A 1 mm braided line bends the end joint of a prosthetic thumb by up to 70 degrees, and has to do so with a constant lever of 3 mm and without rubbing on an edge; it goes once round the joint, so two strands lie side by side. This piece guides it, turning freely on a fixed 3 mm steel pin in a slot 9.4 mm wide, with room for 12 mm in diameter, and it also carries a return spring, 5.7 mm long and 9.0 mm inside at full bend. The test pull is 200 N, the pivot is greased, and 50 are needed a year.

Line and spring share one wheel: a grooved sheave at one end, a plain drum at the other.

The lever counts to the middle of the cord, so the groove's floor is 2 × 3 − 1 = 5 mm in diameter. It is 2.2 mm wide for two strands. Flanges of 0.5 mm, 10 mm across, stand 2.5 mm above the floor and keep the line in and the spring out.

The drum is 8.2 mm in diameter, 0.4 mm a side inside the tightened spring, and 5.8 mm long for its 5.7 mm. In all the spool is 9 mm long, with 0.2 mm to spare at each end of the slot.

At full bend the two strands press it on the pin with 2 × 200 × cos 55° = 229 N. They pull at the middle of the sheave, 1.6 mm from the spool's end, so only some 3 × 1.6 = 4.8 mm of the bore carries, and the end of it most: 2 × 229 / (3 × 4.8) = 32 MPa. That is about half of acetal's yield stress of some 65 MPa, which greased acetal takes at this slow, short turn. It is turned from bar, with a 3.1 mm running bore.

CAD program (CadQuery, mm):

```python
"""Thumb tip spool."""

import cadquery as cq

RUNNING_FIT = 0.1  # a pin in a bore that turns on it
LEAD_IN = 0.4
LINE_D = 1  # the pull line, of braided polyethylene, which is the thumb's tendon too
SPOOL_PLAY = 0.2
FLANGE_W = 0.5
CORD_PLAY = 0.2
THUMB_TIP_FORK = dict(slot=9.4, pin_d=3)
THUMB_TIP_SPOOL = dict(arm=3, rim=10, arbor=8.2, cord=LINE_D)


def spool_bore(fork):
    return fork["pin_d"] + RUNNING_FIT


def groove_w(spool):
    """For two strands side by side."""
    return 2 * spool["cord"] + CORD_PLAY


def groove_d(spool):
    return 2 * spool["arm"] - spool["cord"]


def sheave_w(spool):
    return groove_w(spool) + 2 * FLANGE_W


def spool_length(fork):
    return fork["slot"] - 2 * SPOOL_PLAY


size, top = THUMB_TIP_SPOOL, spool_length(THUMB_TIP_FORK) / 2
result = (
    cq.Workplane("XY", origin=(0, 0, -top))
    .circle(size["arbor"] / 2)
    .extrude(2 * top - sheave_w(size))
    .faces("<Z")
    .edges()
    .chamfer(LEAD_IN)
    .faces(">Z")
    .workplane()
    .circle(size["rim"] / 2)
    .extrude(FLANGE_W)
    .faces(">Z")
    .workplane()
    .circle(groove_d(size) / 2)
    .extrude(groove_w(size))
    .faces(">Z")
    .workplane()
    .circle(size["rim"] / 2)
    .extrude(FLANGE_W)
    .faces(">Z")
    .workplane()
    .hole(spool_bore(THUMB_TIP_FORK))
)
```
